- Carries a floor scrubber's squeegee and lets it swing 12° each way behind the machine.
- Datum: the upright swing pin's axis and the top of the squeegee's beam; x to the rear.
- At the pin: a flanged bush, 22 mm outside.
- A fixed stop, 16 mm round, stands at x 36, from 1 to 15 mm above the beam. The lift's foot lies 15 mm above the beam.
- The beam has two M8 studs at (188, ±90), with hand knobs on a 20 mm foot, and a 38 mm suction pipe at (194, 0).
- Cleaners take the squeegee off to the rear, without tools and without losing the knobs.
- Load: 9 kg hanging 150 mm behind the pin; 640 N of pull if the blades catch. They reach 390 mm to each side.
- Wet; 200 a year.

Taking the squeegee off with its knobs still on calls for slots that open to the rear, 9 mm wide, and a notch between them that lets the suction pipe out the same way. In straight slots only friction would hold the squeegee. A hand gives about 3 N m, or 1,900 N per knob. Over two knobs and two faces at 0.15 that is 1,100 N, against 640 in the middle. At a blade's end it isn't enough: about the far knob, 480 mm of lever against 180 put 1,700 N on the near one, which grips with 570, and its stud would slide out of a straight slot. So each slot steps 9 mm sideways from the stud's seat at y ±90, both toward +y, and only then runs out to the rear. Steel stands behind each stud; the narrower arm that holds it, 17.5 mm wide, takes the 1,700 N at about 70 MPa. Sideways friction still does the holding: 1,100 N, against 130 N of the pull with the squeegee swung 12°. The notch is 64 mm wide, so that the pipe can follow, with 4 mm left for the weld at its foot. Cleaners push the squeegee aside before they pull it off.

The stop runs in a curved slot, 16.5 mm wide on a 36 mm radius, and its length sets the 12°. Across it 64 mm of plate remains. The squeegee's weight puts 10 N m there, 15 MPa at 7.94 mm thick. A snag at a blade's end is the weak case: 390 mm of lever against 36 must be tested.

The piece is flat S235, laser-cut, reamed for the bush and zinc plated.

The model, in CadQuery:

```python
"""Swing plate. The pin's axis is at x = y = 0; the top of the squeegee's beam lies at z = 90."""

import math
import cadquery as cq

BAR = 7.94
ARM_L = 110
SQUEEGEE_PIVOT = 625
SWING_X = -32
STOP_X = 4
BEAM_Z = 90
KNOB, STUB_X, SWING = (891, 90), 897, 12  # the tyres limit the swing; the blades still cover the brushes' track on a turn of 300 radius
SWING_AXIS = SQUEEGEE_PIVOT + ARM_L + SWING_X


def outline(corners, plane):
    """A closed wire from anticlockwise corners (u, v, radius)."""
    points, ends = [cq.Vector(u, v) for u, v, r in corners], []
    for k, (point, (_, _, r)) in enumerate(zip(points, corners)):
        a = (point - points[k - 1]).normalized()
        b = (points[(k + 1) % len(points)] - point).normalized()
        turn = math.atan2(a.cross(b).z, a.dot(b))
        out = cq.Vector(a.y + b.y, -a.x - b.x).normalized()
        leg = r * math.tan(abs(turn) / 2)
        middle = point - out * math.copysign(r / math.cos(turn / 2) - r, turn)
        ends.append((point - a * leg, middle, point + b * leg))
    wire, last = plane.moveTo(ends[0][0].x, ends[0][0].y), ends[0][0]
    for start, middle, end in ends:
        if (start - last).Length > 1e-6:
            wire = wire.lineTo(start.x, start.y)
        wire = wire.threePointArc((middle.x, middle.y), (end.x, end.y))
        last = end
    return wire.close()


def mirrored(half):
    """Corners on the -v side, completed by their mirror images."""
    return half + [(u, -v, r) for u, v, r in half[::-1]]


def polar(r, angle):
    return r * math.cos(math.radians(angle)), r * math.sin(math.radians(angle))


SWING_BUSH_D = 22
STOP_D = 16

x, y, stub = KNOB[0] - SWING_AXIS, KNOB[1], STUB_X - SWING_AXIS
SLOT_STEP = 9  # sideways from each stud's seat to its way out, so that steel stands behind the stud


def stepped_slot(v):
    """Corners of the slot for the stud at v: in from the rear edge, aside to the seat, and out again."""
    way_out = v + SLOT_STEP
    return [(x + 20, way_out - 4.5, 2), (x + 4.5, way_out - 4.5, 1), (x + 4.5, v - 4.5, 4.5), (x - 4.5, v - 4.5, 4.5), (x - 4.5, way_out + 4.5, 4.5), (x + 20, way_out + 4.5, 2)]


sides = mirrored([(-34, -38, 30), (110, -58, 60), (x - 22, -y - 22, 15), (x + 20, -y - 22, 6)])
notch = mirrored([(x + 20, -32, 4), (stub - 28, -32, 27)])  # the suction pipe steps aside in it with the studs
beam_top = cq.Workplane("XY", origin=(0, 0, BEAM_Z))

plate = outline(sides[:4] + stepped_slot(-y) + notch + stepped_slot(y) + sides[4:], beam_top).extrude(BAR)
bush_hole = beam_top.circle(SWING_BUSH_D / 2).extrude(BAR)

track_r, track_end = STOP_X - SWING_X, SWING - 0.4
inner, outer = track_r - (STOP_D + 0.5) / 2, track_r + (STOP_D + 0.5) / 2
stop_slot = (
    beam_top.moveTo(*polar(outer, -track_end))
    .threePointArc((outer, 0), polar(outer, track_end))
    .tangentArcPoint(polar(inner, track_end), relative=False)
    .threePointArc((inner, 0), polar(inner, -track_end))
    .tangentArcPoint(polar(outer, -track_end), relative=False)
    .close()
    .extrude(BAR)
)

result = plate.cut(bush_hole).cut(stop_slot)
```
